Turning base of a jointed arm that holds pH electrodes over a stirrer. Datum: swivel axis at the seat; x outward, z up, mm.
- Swivel in a closed socket, bore 11.2 at the top and 10.8 at its floor, 23.3 down. Two O-rings, 8.5x1.5, brake it.
- Carry the lower link's 3 mm pin at (20,18). The link's flanges pass outside, 17.6 apart, and are cut away round (1,30).
- Carry a parallel bar at (1,30), 12.4 wide over its friction washers, on a steel bush 4 across and 16.4 long. An M3 hexagon bolt and springs clamp it with 230 N.
- Stop that bar at 124.5° and 44.5° above x. Its tail ends in radius 3, centred 14 past the pivot, and presses with 8x150/(14 sin 44.5°) = 122 N.
- Bear 8 N sideways, 266 above the seat.
- Pivot play tilts the electrodes: 0.03 at most.
- Spills, ethanol. 3,000 a year.

One piece has to swivel, clamp, stop and carry two pivots. I mould it in glass-filled nylon, PA6-GF30, for stiffness.

The spigot is 11 mm thick at the seat and 23 mm long. A sideways 8 N bends it there with 8 x 266 / 120 mm³ = 18 MPa, which this nylon bears easily. It is bored from above to keep the wall even. Two grooves, 8.5 mm at the root, squeeze the O-rings by about 20%.

Above it is a cup with 2.2 mm cheeks, 12.6 mm apart at the pivot. That leaves 0.1 mm beside each washer, so the bolt can draw the cheeks in. They measure 17 mm outside and the bush 16.4 mm, so the bush does not take the clamping force. A hexagon seat on one cheek keeps the bolt from turning with its nut.

The cup's front and rear walls meet the bar's tail and are the stops. Moulded holes would be too loose, so both pivots are reamed, to 3.03 and 4.03 mm.

CAD program (build123d, mm):

```python
"""Arm foot."""

from math import cos, radians, sin, tan
from build123d import *

SPIGOT_D, SPIGOT_L, SPIGOT_BORE = 11, 23, 5.4
GROOVE_W = 2
SWIVEL_RING_D, SWIVEL_GROOVES = 8.5, (-16, -19.5)  # squeezed 20%, the two hold about 280 N mm
REACH = 80
LOWER_ANGLE = 124.5
SHOULDER, FOOT_WALLS = (20, 18), (25, 22)  # on the foot: the pivot, and the heights of its rear and front walls
REAR_OFFSET = (-19, 12)
FLANGE = 2.2
ARM_DRAFT = 0.5
SMALL_COVE = 0.7  # inside corners that a link swings past, or in a narrow room
FOOT_HALF = 8.5
PIN_D = 3
HEX_SEAT = 5.65
BUSH_D = 4
REAMED = 0.03
TAIL = 14
BAR_R = 3
WASHER_D = 12
LEAD_IN = 20  # degrees, at the cup's mouth
UP = (Align.CENTER, Align.CENTER, Align.MIN)


def polar(length, angle):
    return length * cos(radians(angle)), length * sin(radians(angle))


def plus(*points):
    return tuple(map(sum, zip(*points)))


def lean(height, angle):
    return height * tan(radians(angle))


def rounded(points):
    """A face through corners (x, y) or (x, y, radius)."""
    with BuildSketch() as face:
        Polygon(*[p[:2] for p in points], align=None)
        for x, y, radius in (p for p in points if len(p) == 3):
            fillet(face.vertices().sort_by_distance((x, y, 0))[0], radius)
    return face.sketch


def turned(points):
    """A solid of revolution about z through corners (r, z) or (r, z, radius)."""
    with BuildPart() as solid:
        with BuildSketch(Plane.XZ):
            add(rounded(points))
        revolve(axis=Axis.Z)
    return solid.part


def drafted(d, bottom, top, draft, *radius):
    """A round of diameter d at its bottom, which widens upward by the draft; radius: of its lower edge."""
    return turned([(0, bottom), (d / 2, bottom, *radius), (d / 2 + lean(top - bottom, draft), top), (0, top)])


SPIGOT_TIP = SPIGOT_D - 2 * lean(SPIGOT_L, ARM_DRAFT)
REAR_PIVOT = plus(SHOULDER, REAR_OFFSET)


def between_flanges(half, at=0, draft=ARM_DRAFT):
    """The room between two flanges that lie at y = ±half; it is a flange narrower at height at, and closes upward by the draft."""
    low, high = (half - FLANGE + lean(z, draft) for z in (60, -60))
    with BuildPart() as room:
        with BuildSketch(Plane.YZ):
            Polygon((-low, at - 60), (low, at - 60), (high, at + 60), (-high, at + 60), align=None)
        extrude(amount=200, both=True)
    return room.part


def across(face, half):
    """A side view (x, z), drawn out to y = ±half."""
    with BuildPart() as prism:
        with BuildSketch(Plane.XZ):
            add(face)
        extrude(amount=half, both=True)
    return prism.part


def holes(*places):
    """Cross holes (x, z, d)."""
    with BuildSketch() as face:
        for x, z, d in places:
            with Locations((x, z)):
                Circle(d / 2)
    return across(face.sketch, 20)


def bolt_seat(x, z, half):
    """A boss on the near cheek that keeps the friction bolt's hexagon from turning."""
    with BuildPart() as boss:
        with BuildSketch(Plane.XZ.offset(half)):
            with Locations((x, z)):
                Circle(4.5)
                RegularPolygon(HEX_SEAT / 2, 6, major_radius=False, mode=Mode.SUBTRACT)
        extrude(amount=2)
    return boss.part


FOOT_FRONT, FOOT_STOP = plus(REAR_PIVOT, polar(-TAIL, LOWER_ANGLE), (BAR_R, 0))  # where the tail meets the front wall
FOOT_REAR = REAR_PIVOT[0] + polar(-TAIL, LOWER_ANGLE - REACH)[0] - BAR_R


def foot_room():
    """Between the foot's cheeks: the cup opens upward, the gap between its ears downward."""
    ahead = across(rounded([(FOOT_FRONT + FLANGE / 2, -40), (60, -40), (60, 70), (FOOT_FRONT + FLANGE / 2, 70)]), 20)
    with BuildPart() as room:
        add(between_flanges(FOOT_HALF, REAR_PIVOT[1] - WASHER_D / 4, -ARM_DRAFT) - ahead)
        add(between_flanges(FOOT_HALF, SHOULDER[1]) & ahead)
        with BuildSketch(Plane.XY.offset(REAR_PIVOT[1] + WASHER_D / 2 - 1.5)):
            Rectangle(2 * FOOT_FRONT - 2, 2 * (FOOT_HALF - FLANGE))
        extrude(amount=4, taper=-LEAD_IN)
    return room.part


def ring(bore, d, height):
    with BuildPart() as tube:
        Cylinder(d / 2, height, align=UP)
        Hole(bore / 2)
    return tube.part


play = REAMED

front, rear, slant, (rear_top, front_top) = FOOT_FRONT, FOOT_REAR, lean(FOOT_STOP, 0.7), FOOT_WALLS
outer = [(rear - FLANGE, rear_top), (rear - FLANGE + slant, 0, 1), (front + FLANGE - slant, 0, 1), (front + FLANGE, front_top)]
with BuildSketch() as cheek:
    add(rounded([*outer, (9, 33), (REAR_PIVOT[0], 38, 5), (-5.5, 34)]))
    add(rounded([(12, 8), (SHOULDER[0] + 2, SHOULDER[1] - 4), (SHOULDER[0], SHOULDER[1] + 4.5), (12, 24)]))
    with Locations(SHOULDER):
        Circle(4.6)
    with Locations((rear - 1, rear_top - 3)):
        Circle(2.6)
with BuildPart() as cup:
    add(across(rounded([(front - slant, FLANGE), (front, rear_top), (rear, rear_top), (rear + slant, FLANGE)]), FOOT_HALF) & foot_room())
    fillet(cup.edges() - cup.edges().group_by(Axis.Z)[-1], SMALL_COVE)
with BuildPart() as foot:
    add(across(cheek.sketch, FOOT_HALF))
    add(foot_room(), mode=Mode.SUBTRACT)
    add(across(rounded([*outer, (0, front_top), (0, rear_top)]), FOOT_HALF) - cup.part)
    add(drafted(SPIGOT_TIP, -SPIGOT_L, 0, ARM_DRAFT))
    add(drafted(SPIGOT_BORE, -SPIGOT_L, FLANGE, ARM_DRAFT), mode=Mode.SUBTRACT)
    with Locations(*[(0, 0, z - GROOVE_W / 2) for z in SWIVEL_GROOVES]):
        add(ring(SWIVEL_RING_D, SPIGOT_D + 1, GROOVE_W), mode=Mode.SUBTRACT)
    add(bolt_seat(*REAR_PIVOT, FOOT_HALF))
    add(holes((*REAR_PIVOT, BUSH_D + play), (*SHOULDER, PIN_D + play)), mode=Mode.SUBTRACT)

result = foot.part
```
